A status light on a small quadcopter's circuit board has to be seen from above, through the deck. Design the window. The datum is the floor of its seat in the deck, on the seat's axis.

- Seat: 4.4 mm across, with a 2.2 mm hole through a boss that ends at −2.1.
- A cover surrounds it with a 4.5 mm hole; the cover's top is at about 1.1, and the window should lie level with it.
- The board is at −4.4.
- Handled daily and dropped from 1 m; it must not come loose.
- Needed: 300,000 a year.

Light must get from inside the body to a visible spot about 4 mm wide. A plain disc would cover the hole but leave little to hold it, so the window has a stem.

The stem is 2.14 mm thick in the 2.2 mm hole, which leaves a film of glue. At 3.0 mm long it passes the boss by 0.9 mm and picks up light below it, still 1.4 mm clear of the board. A chamfer-like taper at its end finds the hole.

The head is 4.1 mm across and 1.2 mm high, so it ends about level with the cover, with a rounded edge. Polycarbonate is clear and withstands drops. It is moulded with the parting under the head.

The model, in CadQuery:

```python
"""Light disc."""

import cadquery as cq

DISC_D = 4.1
DISC_STEM = 2.2
DISC_H, STEM_L = 1.2, 3.0
GLUE = 0.06


def make_light_disc():
    r, stem = DISC_D / 2, (DISC_STEM - GLUE) / 2
    return (
        cq.Workplane("XZ")
        .moveTo(0, -STEM_L)
        .lineTo(stem - 0.3, -STEM_L)
        .lineTo(stem, 0.4 - STEM_L)
        .lineTo(stem, 0)
        .lineTo(r, 0)
        .lineTo(r, DISC_H - 0.2)
        .tangentArcPoint((r - 0.2, DISC_H), relative=False)
        .lineTo(0, DISC_H)
        .close()
        .revolve(360, (0, 0, 0), (0, 1, 0))
    )


result = make_light_disc()
```
